A drive tray must sit centred in its bay without rattling, but slide freely when it is empty. One of these springs works at each side, so 400,000 are needed a year.

Measure x outward from the inner face of the tray's steel side rail, which is 1 mm thick, and y toward the rear.

- The drive's side comes to x = -0.3 when fitted, and must set the spring working.
- The bay wall is at x = 1.7.
- With no drive, nothing may stand outside the rail ahead of the slot.
- The rail has a slot 2.6 long and 9.2 high at y = 87, and a window 9.2 high from y = 50 to 75.5.
- Behind the slot, the rail's outer face is free for fixing to y = 105, with two 1.8 mm locating pegs at y = 92.5 and 99.
- Hands reach between the rails when the drive is changed.

The drive arrives from inside and the push is wanted outside, so one leaf does both. Its root lies on the rail's outer face, it passes through the slot, runs along the inner face and ends in an elbow at the window. The tip stands 4.95 mm inward at y = 52.

Fitting the drive moves the tip 4.65 mm. Bending from the window's edge, 23.5 mm away, the elbow moves out about 1.1 mm and would reach x = 2.0, so it bears on the wall at 1.7. Without a drive it stays within the rail's thickness.

I use stainless spring steel 301, 0.3 mm thick and 8.4 wide. The stress is about 3 × 190,000 × 0.3 × 4.65 / (2 × 23.5²) = 720 MPa, which hard strip takes without set.

It is cropped from strip of its own width and formed on a multi-slide, with bends of 1.2 mm or more. The flat root has two 1.9 mm holes for the pegs and can be spot-welded. The end corners are clipped by 0.8 mm for the sake of fingers.

CAD program (OpenSCAD, mm):

```openscad
// Rail spring.

$fn = 96;
eps = 0.01;

FRAME_T = 1;
PASS_Y = 87;
LEAF_T = 0.3;
LEAF_W = 8.4;
LEAF_R = 1.2;
LEAF_CORNER = 0.8;  // clipped, as a hand reaches the tip
JOGGLE = FRAME_T + LEAF_T;
LEAF_PATH = [  // x, y and, at each bend, the inner radius
    [FRAME_T + LEAF_T / 2, 103],
    [FRAME_T + LEAF_T / 2, PASS_Y + JOGGLE / 2, LEAF_R],
    [-LEAF_T / 2, PASS_Y - JOGGLE / 2, LEAF_R],
    [-LEAF_T / 2, 74, LEAF_R],
    [0.9, 65.5, 3],
    [-4.8, 52]
];
PEG_Y = [92.5, 99];  // half-sheared from the rail and flush with the leaf, which they locate for welding
PEG_D = 1.8;
LEAF_HOLE_D = PEG_D + 0.1;

function xy(p) = [p[0], p[1]];
function heading(a, b) = atan2(b[1] - a[1], b[0] - a[0]);
function left(angle) = [-sin(angle), cos(angle)];

// Line of a sheet, with an arc at each bend, shifted to the left of its middle.
function bent_line(path, thickness, shift = 0) =
    let (last = len(path) - 1)
    [
        xy(path[0]) + shift * left(heading(path[0], path[1])),
        for (i = [1 : last - 1])
            let (
                come = heading(path[i - 1], path[i]),
                go = heading(path[i], path[i + 1]),
                turn = go - come,
                r = sign(turn) * (path[i][2] + thickness / 2),
                setback = r * tan(turn / 2),
                start = xy(path[i]) - setback * [cos(come), sin(come)],
                centre = start + r * left(come),
                steps = ceil(abs(turn) * $fn / 360)
            )
            for (k = [0 : steps])
                centre - (r - shift) * left(come + turn * k / steps),
        xy(path[last]) + shift * left(heading(path[last - 1], path[last]))
    ];

// Sheet bent along a path that lies in the XY plane.
module strip(path, thickness, width) {
    one_side = bent_line(path, thickness, thickness / 2);
    other_side = bent_line(path, thickness, -thickness / 2);
    linear_extrude(height = width, center = true)
        polygon(concat(
            one_side,
            [for (i = [len(other_side) - 1 : -1 : 0]) other_side[i]]
        ));
}

// Clips both corners of the leaf at the end that lies at p.
module corner_clips(p, angle) {
    side = LEAF_CORNER * sqrt(2);
    translate([p[0], p[1], 0])
        rotate([0, 0, angle])
            for (z = [-LEAF_W / 2, LEAF_W / 2])
                translate([0, 0, z])
                    rotate([0, 45, 0])
                        cube([side, LEAF_T + 2 * eps, side], center = true);
}

module leaf() {
    last = len(LEAF_PATH) - 1;
    difference() {
        strip(LEAF_PATH, LEAF_T, LEAF_W);
        corner_clips(LEAF_PATH[0], heading(LEAF_PATH[0], LEAF_PATH[1]));
        corner_clips(LEAF_PATH[last], heading(LEAF_PATH[last - 1], LEAF_PATH[last]));
    }
}

module holes() {
    for (y = PEG_Y)
        translate([0, y, 0])
            rotate([0, 90, 0])
                cylinder(d = LEAF_HOLE_D, h = 2 * JOGGLE);
}

difference() {
    leaf();
    holes();
}
```
